- Seals the joint between two bases of a valve stack, and lets supply air across into the pilot-air gallery.
- Datum: y rearward with the bases' front at 3, z from their underside.
- It lies in a recess 1.2 mm deep, shut by a flat face. Recess corners, y/z: 20/15, 50/15, 50/20.5, 74.5/20.5, 74.5/12.5, 105/12.5, 105/41, 55/41, 55/28, 37/28, 37/41, 20/41.
- Openings, y/z: supply 21.5–48.5/16.5–26.5, notched round a rod, with a riser at 21.5–24.3 up to z 31.5; pilot air 56.5–73.5/22–36.5, L-shaped; exhausts 22–35.5/33.5–39.5, 56.5–65.5/28–39.5, 76–83.5/26–39.5, 95–103.5/34.5–39.5.
- Dry board duct: 77.2–101.3/14–23.5, with a neck 7.4 mm wide up to z 39.5 and a 26.2 × 1.75 mm board slot from z 16.4.
- M4 rods pass at 29/24.5 and 99.5/29.5 and draw the faces into contact.
- 7 bar, proof 21; dry air, −5 to 50 °C.
- 100,000 a year.

The housings close face to face, so the recess depth, and not the fitter's torque, sets the squeeze. A flat 1.2 mm sheet would just fill the recess and seal nothing. The gasket is therefore a 1.2 mm web with a bead round each opening that stands 0.36 mm higher. Closing the joint squeezes it by 0.36/1.56 = 23 %.

Those beads call for moulding, not cutting from sheet. NBR stays elastic over −5 to 50 °C and suits greased air equipment.

Each bead is 0.72 mm wide. At least 1.5 mm of web lies between an opening and the outer edge, so the bead has backing on its outer side.

Supply and pilot air share one bead. A slot 3.5 mm high joins their windows through the web and makes a channel of 3.5 × 1.2 = 4.2 mm², so the housings need no cross-drilling.

The rod holes are 5.4 mm and have no bead, because they lie outside the pressurised windows.

CAD program (build123d, mm):

```python
"""Stack gasket."""

from build123d import *

WEB = 1.2
BEAD_W = 0.6
BEAD_RISE = 1.3
BOARD = 1.6
BASE_BOARD_Z = 16.4
PILOT_YS = (82, 96.5)
CONTACT_Y = sum(PILOT_YS) / 2
EXHAUST_5 = [(22, 33.5), (35.5, 33.5), (35.5, 39.5), (22, 39.5)]
SUPPLY_1 = [(21.5, 16.5), (48.5, 16.5), (48.5, 26.5), (33.5, 26.5), (33.5, 20), (24.3, 20), (24.3, 26.5), (21.5, 26.5)]
EXHAUST_3 = [(56.5, 28), (65.5, 28), (65.5, 39.5), (56.5, 39.5)]
PILOT_AIR = [(56.5, 22), (73.5, 22), (73.5, 36.5), (68, 36.5), (68, 25.5), (56.5, 25.5)]
PILOT_EXHAUSTS = [(76, 26), (83.5, 26), (83.5, 39.5), (76, 39.5)], [(95, 34.5), (103.5, 34.5), (103.5, 39.5), (95, 39.5)]  # 82 and 84
DUCT = [(CONTACT_Y + s * u, z) for s in (1, -1) for u, z in [(12.1, 14), (12.1, 23.5), (3.7, 23.5), (3.7, 39.5)][::s]]  # dry: boards and plugs only
GALLERIES, SUPPLY_RISER, BOARD_HALF = [EXHAUST_5, SUPPLY_1, EXHAUST_3, PILOT_AIR, *PILOT_EXHAUSTS], (21.5, 24.3, 22, 31.5), 13
STACK_SEAL = [(20, 15), (50, 15), (50, 20.5), (74.5, 20.5), (74.5, 12.5), (105, 12.5), (105, 41), (55, 41), (55, 28), (37, 28), (37, 41), (20, 41)]
RODS = [(29, 24.5), (99.5, 29.5), (68, 7)]
PLANES = {"X": Plane.YZ, "Y": Plane.XZ, "Z": Plane.XY}  # outlines across an axis are given in the other two coordinates


def rect(u0, u1, v0, v1, r=0):
    return poly([(u0, v0), (u1, v0), (u1, v1), (u0, v1)], r)


def poly(points, r=0):
    with BuildSketch() as outline:
        Polygon(*points, align=None)
        if r:
            fillet(outline.vertices(), r)
    return outline.sketch


def discs(d, *centres):
    with BuildSketch() as outline:
        with Locations(*centres):
            Circle(d / 2)
    return outline.sketch


def prisms(axis, a, b, outlines, draft=0, r=0):
    """The outlines extruded along the axis from a to b, narrowing by the draft, with the edges at b rounded by r."""
    sign, solids = -1 if axis == "Y" else 1, []
    plane = PLANES[axis].offset(sign * a)
    way = plane.z_dir * sign * (b - a)
    for face in (f for outline in outlines for f in outline.faces()):
        solid = Solid.extrude(face.moved(plane.location), way)
        sides = [f for f in solid.faces() if abs(f.normal_at().dot(plane.z_dir)) < 0.5]
        solid = solid.draft(sides, Plane(plane.origin, z_dir=way), draft) if draft else solid
        solids.append(solid.fillet(r, solid.faces().sort_by(Axis(plane.origin, way))[-1].edges()) if r else solid)
    return solids


def pad(axis, a, b, *outlines, draft=0, r=0, mode=Mode.ADD):
    add(prisms(axis, a, b, outlines, draft, r), mode=mode)


def cut(axis, a, b, *outlines):
    pad(axis, a, b, *outlines, mode=Mode.SUBTRACT)


def gasket(axis, outline, *windows, holes=(), web=WEB):
    """A web that stands from 0 along the axis, with a sealing bead round each window"""
    with BuildSketch() as beads:
        for window in (face for w in windows for face in w.faces()):
            offset(window, BEAD_W * web, mode=Mode.ADD)
        add(outline, mode=Mode.INTERSECT)
    with BuildPart() as seal:
        pad(axis, 0, web, outline)
        pad(axis, web, web * BEAD_RISE, beads.sketch)
        cut(axis, 0, web * BEAD_RISE, *windows, *holes)
    return seal.part


def gallery_windows():
    return [poly(g, 0.5) for g in GALLERIES]


def board_slot():
    return rect(CONTACT_Y - BOARD_HALF - 0.1, CONTACT_Y + BOARD_HALF + 0.1, BASE_BOARD_Z, BASE_BOARD_Z + BOARD + 0.15)


exhaust_5, supply, exhaust_3, pilot_air, *pilot_exhausts = gallery_windows()
link = rect(46, 59, 22, 25.5)  # leads supply air to the pilot gallery

result = gasket("X", poly(STACK_SEAL, 1), exhaust_5, supply + rect(*SUPPLY_RISER, 0.5) + link + pilot_air, exhaust_3, *pilot_exhausts,
              poly(DUCT, 0.5) + board_slot(), holes=[discs(5.4, *RODS)])
```
